A micro servo lies on its side in a hollow fin. Design the lid that closes its bay and carries it, so that both come out together. 120 a year.

Datum: middle of the servo's case lengthwise, the shaft's axis outward, and the arm's mid-plane along the shaft.

- Case 29 x 13 mm. Its lugs, 40 mm overall, have two holes 35 mm apart and rest 12 mm below the arm's mid-plane.
- The shaft is 7 mm off the middle. The arm is 2 mm thick, reaches 16 mm outward through the lid, and swings ±25°.
- The fin's recess is 51.2 mm along the case and 48.2 mm along the shaft, centred 13.5 mm below the arm. Its curved skin lies about 9 to 11 mm out from the shaft, and its flat ledge 7.5 mm.
- Four 2.2 mm screws on 42 x 39 mm hold the lid.
- The rod pulls with 26 N at stall.

Lid and servo mount are one piece, so four screws release both and the servo can be screwed down on the bench. Nylon powder printing builds the posts on the plate without tooling.

The plate is 50 x 47 mm and 1.5 mm thick, which brings it about flush with the skin where that is lowest, and leaves 0.6 mm round its edge. Being flat, it lies nearly 2 mm under the skin where that is highest. It clears the case by 1 mm.

Two posts, 5.5 mm wide and 8 mm deep, rise from the plate to about 5.5 mm past the shaft's level. They stand beside the case under its lugs, and have 1.7 mm pilot holes 35 mm apart for tapping screws. The arm's pull of 0.42 N m / 16 mm = 26 N goes through lugs and posts straight into the plate.

A slot 4 mm wide and 38 mm long lets the arm swing, with 1 mm free on each side. The plate's own holes are 2.4 mm, to clear the 2.2 mm screws.

The model, in FreeCAD:

```python
"""Rudder servo cover."""

import FreeCAD as App
import Part
from FreeCAD import Vector

MICRO = dict(case=(29, 13, 26), offset=7, lugs=(40, -12), holes=(35, (0,)), arm=16, cover=(25, 9))
SERVO_NECK = 5
COVER_THICK = 1.5
COVER_LIP = 10
PILOT, SCREW_CLEAR = 1.7, 2.4  # for 2.2 tapping screws


def about(middle, width):
    return middle - width / 2, middle + width / 2


def cover_extent(servo):
    """A servo's cover in the servo's frame: along the case, and along the shaft."""
    return about(-servo["offset"], 2 * servo["cover"][0]), (-SERVO_NECK - servo["case"][2] - 6, COVER_LIP)


def cover_holes(servo):
    (x0, x1), (z0, z1) = cover_extent(servo)
    return [(x, z) for x in (x0 + 4, x1 - 4) for z in (z0 + 4, z1 - 4)]


def slot(length, width, z, height):
    """A slot along y, centred on the z axis."""
    r, y = width / 2, (length - width) / 2
    edges = [
        Part.LineSegment(Vector(r, -y, z), Vector(r, y, z)).toShape(),
        Part.Arc(Vector(r, y, z), Vector(0, y + r, z), Vector(-r, y, z)).toShape(),
        Part.LineSegment(Vector(-r, y, z), Vector(-r, -y, z)).toShape(),
        Part.Arc(Vector(-r, -y, z), Vector(0, -y - r, z), Vector(r, -y, z)).toShape(),
    ]
    return Part.Face(Part.Wire(edges)).extrude(Vector(0, 0, height))


servo = MICRO

(_, (z0, z1)), (half, level), (length, width, _), (lugs, seat) = cover_extent(servo), servo["cover"], servo["case"], servo["lugs"]
under = level - COVER_THICK

cover = Part.makeBox(z1 - z0, 2 * half, COVER_THICK, Vector(z0, -half, under))
cover = cover.makeFillet(1, [e for e in cover.Edges if abs(e.tangentAt(e.FirstParameter).z) > 0.99])
cuts = [slot(2 * servo["offset"] + 24, 4, under - 1, COVER_THICK + 2)]
for x, z in cover_holes(servo):
    cuts.append(Part.makeCylinder(SCREW_CLEAR / 2, COVER_THICK + 2, Vector(z, x + servo["offset"], under - 1)))
cover = cover.cut(cuts)

posts = []
for side in (1, -1):
    post_width = (lugs - length) / 2
    middle = side * (length + lugs + 1.2) / 4
    post = Part.makeBox(8, post_width, under + 0.42 * width, Vector(seat - 8, middle - post_width / 2, -0.42 * width))
    for z in servo["holes"][1]:
        post = post.cut(Part.makeCylinder(PILOT / 2, 10, Vector(seat - 9, side * servo["holes"][0] / 2, z), Vector(1, 0, 0)))
    posts.append(post)

result = cover.fuse(posts).removeSplitter()
Part.show(result)
```
